Please design the closure of a lidar's optical chamber. It also carries the instruments. Datum: the middle of the housing's front edge, x rearward, y sideways.

- Housing below: 213 × 117 mm, front corners cut by 5 mm. M3 threads at x = 70 and 148, y = ±51.5. A foam seal, 1 mm thick, covers its rim, except at a metal land round each thread, 0.7 mm high, on which the closure stands. Mounting rails lie on top along both flanks and share these bolts.
- Scan engine, 1.2 kg, hangs underneath: M4 threads at (106, ±25) and (196, 0).
- On top stand an inertial unit (56 × 60 mm, centred at x = 102) and a computer (68 × 64, at x = 172), both flat underneath. M3 × 6 screws at (102, ±37) and (172, ±37) pass their 3 mm ears.
- The engine's lead, with its M12 plug, must pass between x = 40 and 74. A slit grommet for a 16 mm hole in a 3 mm wall closes it.

Landings reach 3 g. The chamber must stay dry. 100 a year.

Flat faces above and below, and only holes between, make this a plate: 3 mm 6061, laser-cut to the housing's outline, then drilled, countersunk and tapped.

The thickness suits three neighbours. The grommet asks for 3 mm. The M3 × 6 screws have 3 mm left after the ears, which gives six turns of thread and leaves no points sticking into the chamber. And the M4 countersinks, 9.2 mm wide, go 2.35 mm deep and still leave a rim.

Those three engine screws must be sunk, because the inertial unit and the computer stand right over them. They go in from above before the units do, and the engine hangs from the plate as one assembly that can be lifted out.

The lead's hole is 16 mm, at (58, 30), ahead of the inertial unit, so the plug passes freely. Four 3.4 mm holes take the bolts that clamp rail and lid down on the housing's lands. These stop the lid with the seal squeezed by 30%, so the bolts never bear on foam.

With dry screws, seven holes would let damp into the chamber: the four M3 threads are open below, and the three M4 countersinks lead to the joint between plate and engine. So the M3 screws go in with thread locker all round their threads, and the M4 screws with a film of anaerobic sealant under their heads. A screw that has been out goes back with fresh locker or sealant.

The grommet alone would let damp in too, through its slit and round the lead. Once the lead is in place, both are closed from above with a bead of elastic, neutral-cure sealant, which cures before the lid goes on the housing.

The part in OpenSCAD (millimetres):

```openscad
// Lidar lid. Closes the housing; the scanner hangs under it, the inertial unit and the computer stand on it.

$fn = 96;
eps = 0.01;

// clearance holes
CLEAR_M3 = 3.4;
CLEAR_M4 = 4.5;
COUNTERSINK = 9.2;  // for ISO 10642 M4
LIDAR_W = 117;
HOUSING_L = 213;
LID_T = 3;
NOSE_CHAMFER = 5;
RAIL_Y = 51.5;
RAIL_BOLTS = [70, 148];
SCANNER_SCREWS = [[106, -25], [106, 25], [196, 0]];
IMU_X = 102;
COMPUTER_X = 172;
UNIT_SCREW_Y = 37;
LID_HOLE = [58, 30, 16];  // x, y, diameter

HALF = LIDAR_W / 2;
BOLT_SPOTS = [for (y = [-RAIL_Y, RAIL_Y], x = RAIL_BOLTS) [x, y]];
UNIT_SPOTS = [for (x = [IMU_X, COMPUTER_X], y = [-UNIT_SCREW_Y, UNIT_SCREW_Y]) [x, y]];

// Round holes, as a sketch to subtract.
module holes(spots, d) {
    for (p = spots)
        translate(p) circle(d = d);
}

module lidar_plan(end) {
    polygon([
        [0, HALF - NOSE_CHAMFER],
        [NOSE_CHAMFER, HALF],
        [end, HALF],
        [end, -HALF],
        [NOSE_CHAMFER, -HALF],
        [0, -HALF + NOSE_CHAMFER]
    ]);
}

// Through hole with a 90 degree countersink, its head flush with z = 0.
module countersunk_hole(d, head_d, depth) {
    sink = (head_d - d) / 2;
    rotate_extrude()
        polygon([
            [0, -depth - eps],
            [d / 2, -depth - eps],
            [d / 2, -sink],
            [head_d / 2 + eps, eps],
            [0, eps]
        ]);
}

difference() {
    linear_extrude(LID_T)
        difference() {
            lidar_plan(HOUSING_L);
            holes(BOLT_SPOTS, CLEAR_M3);
            holes(UNIT_SPOTS, 3);  // M3, open below: thread locker all round the threads keeps damp out
            holes([[LID_HOLE[0], LID_HOLE[1]]], LID_HOLE[2]);  // the grommet's slit and the lead are sealed from above
        }
    for (p = SCANNER_SCREWS)  // anaerobic sealant under these heads
        translate([p[0], p[1], LID_T])
            countersunk_hole(CLEAR_M4, COUNTERSINK, LID_T);
}
```
